Between a toy robot's shoulder and elbow runs a slim visible link, which this part forms. The shoulder's collar has a socket that opens sideways, 7 mm deep and 4 mm round, with two flats 3.2 mm apart at front and back, and a 1.9 mm screw hole through its 1.2 mm floor; from the centre of its mouth the elbow lies 9.3 mm outward and 11.1 mm down, its axis tilted 15° from sideways, and there a 3.5 mm pivot passes through the link between a 5.4 mm shoulder and a rubber ring 6.5 mm across, with faces 1.4 mm either side of the elbow's centre. Beyond the ring, 2.6 mm inward of that centre, turns the forearm's knuckle, 8.3 mm across. The forearm swings from straight to 90° and has a ledge that a 2.2 mm wide tail, reaching 5 mm from the axis, must meet when the arm is straight. The hand, 32 mm below the mouth, may be pulled with 90 N sideways or down a line 7.5 mm outside it, or twisted with 0.45 N m, for ten seconds; 200,000 a year.

The downward pull puts 90 x 7.5 = 675 N mm into the root, where a shank that fits the socket has a section modulus of about 6.3 mm³. That is 107 MPa: too much for moulded plastic, but not for die-cast zinc. Pulled sideways, it sees 90 x 32 / 6.3 = 457 MPa, 1.6 times the 280 MPa or so at which die-cast zinc breaks: a zinc rod would bend and might snap. The rod is therefore of 17-4 PH stainless steel, metal-injection-moulded and hardened, which yields only at about 1000 MPa. That also covers the eye, where the lever is 20.9 mm and the section beside the bore has a modulus of about 3.8 mm³: it sees at most 90 x 20.9 / 3.8 = 495 MPa. The steel needs no plating.

The rod is 4.6 mm thick and turns through 75° on an 8.6 mm radius, which brings it to the elbow at the right tilt. The shank is 0.05 mm larger than its socket and is pressed in, with the flats against turning. Its end is drilled and tapped M1.6 before the steel is hardened, so that a screw from inside the shoulder holds it even if the press fit creeps.

The elbow's eye is 6.6 mm across, 2.8 mm thick and bored 3.7 mm, 0.1 mm of play a side, because the ring provides the friction.

The part in build123d (millimetres):

```python
"""Arm rod, metal-injection-moulded in 17-4 PH stainless steel and hardened."""

import math
from functools import cache
from build123d import *

PIN_DRAFT = 0.6
PLAY, BOND = 0.1, 0.05  # play a side between loose pieces; the shank's press in its socket, across
SMALL_BOSS = 3.5
COLLAR = [(23.4, 5.2), (23.9, 4.6), (24, 3.5), (24.9, 3.4), (25, 3), (25.4, 2.9)]  # x, radius
ROD_D, ROD_X, ROD_BEND_R, ROD_BEND, ROD_REACH = 4.6, 25.1, 8.6, 75, 4.9  # straight to ROD_X, bent, straight again to the elbow
SHANK_D, SHANK_FLATS, SHANK_L = 4, 3.2, 7
ROD_THREAD = 1.6
ROD_PITCH = 0.35
ROD_DRILLED, ROD_TAPPED, ROD_COUNTERSINK = 5.6, 4.6, 1.9  # the thread in the shank
EYE_D, EYE_T, EYE_TAIL = 6.6, 2.8, (2.2, 5)  # width and reach of the tail that stops the straight arm
KNUCKLE = [(-3.2, 4.1), (-4.7, 3.4), (-5.2, 2.5)]  # x, radius


def slope(degrees):
    return math.tan(math.radians(degrees))


def post(plane, at, d, length, draft=PIN_DRAFT):
    """A boss or core pin that starts d across on the plane, and widens along its normal (or against it, if length is negative)."""
    base = Plane(plane.from_local_coords(at), z_dir=plane.z_dir * math.copysign(1, length))
    if not draft:
        return Solid.make_cylinder(d / 2, abs(length), base)
    return Solid.make_cone(d / 2, d / 2 + abs(length) * slope(draft), abs(length), base)


def turned(rows, plane=Plane.YZ):
    """A solid of revolution about the plane's normal, from rows of (length, radius)."""
    rows = [(rows[0][0], 0)] * bool(rows[0][1]) + list(rows) + [(rows[-1][0], 0)] * bool(rows[-1][1])
    return Solid.revolve(Face(Wire.make_polygon([plane.from_local_coords((r, 0, h)) for h, r in rows])), 360, Axis(plane.origin, plane.z_dir))


BEND = math.radians(ROD_BEND)
ELBOW_X = ROD_X + ROD_BEND_R * math.sin(BEND) + ROD_REACH * math.cos(BEND)
ELBOW_DROP = ROD_BEND_R * (1 - math.cos(BEND)) + ROD_REACH * math.sin(BEND)
ELBOW_PLACE = Pos(ELBOW_X, 0, -ELBOW_DROP) * Rot(0, ROD_BEND - 90, 0)
COLLAR_FACE = COLLAR[-1][0]
SHANK_END = COLLAR_FACE - SHANK_L


def shank(grow, length, start):
    """The rod's round shank with two flats, along -X."""
    return post(Plane.YZ.offset(start), (0, 0), SHANK_D + grow, -length, 0) & Solid.make_box(60, SHANK_FLATS + grow, 10, Plane((0, -(SHANK_FLATS + grow) / 2, -5)))


@cache
def rod_moulding():
    """From the elbow: the eye lies about X, and the rod rises along Z and bends inward to the shoulder."""
    shoulder = ELBOW_PLACE.inverse()
    clear = KNUCKLE[0][1] + 0.3
    with BuildPart() as rod:
        with BuildLine(Plane.XZ):
            rise = Line((0, EYE_D / 2 - 1), (0, ROD_REACH))
            JernArc(rise @ 1, rise % 1, ROD_BEND_R, ROD_BEND)
        with BuildSketch(Plane.XY.offset(EYE_D / 2 - 1)):
            Circle(ROD_D / 2)
        sweep()
        add(shoulder * Solid.make_box(10, 10, 10, Plane((COLLAR_FACE + PLAY - 10, -5, -5))), mode=Mode.SUBTRACT)
        add(shoulder * shank(BOND, SHANK_L + 0.5, COLLAR_FACE + 0.5))
        with BuildSketch(Plane.YZ):
            Circle(EYE_D / 2)
            Rectangle(*EYE_TAIL, align=(Align.CENTER, Align.MAX))
        extrude(amount=EYE_T / 2, both=True)
        add([post(Plane.YZ.offset(side * EYE_T / 2), (0, 0), 2 * clear, side * 2, 30) for side in (1, -1)], mode=Mode.SUBTRACT)
        add(post(Plane.YZ.offset(-EYE_T), (0, 0), SMALL_BOSS + 2 * PLAY, 2 * EYE_T, 0), mode=Mode.SUBTRACT)
    return rod.part


major, minor = ROD_THREAD / 2, (ROD_THREAD - ROD_PITCH) / 2
thread = [(0, ROD_COUNTERSINK / 2), (ROD_COUNTERSINK / 2 - major, major), (ROD_TAPPED, major), (ROD_TAPPED, minor), (ROD_DRILLED, minor)]
with BuildPart() as rod:
    add(rod_moulding())
    add(ELBOW_PLACE.inverse() * turned(thread, Plane.YZ.offset(SHANK_END)), mode=Mode.SUBTRACT)  # tapped for the collar's screw, before hardening

result = rod.part
```
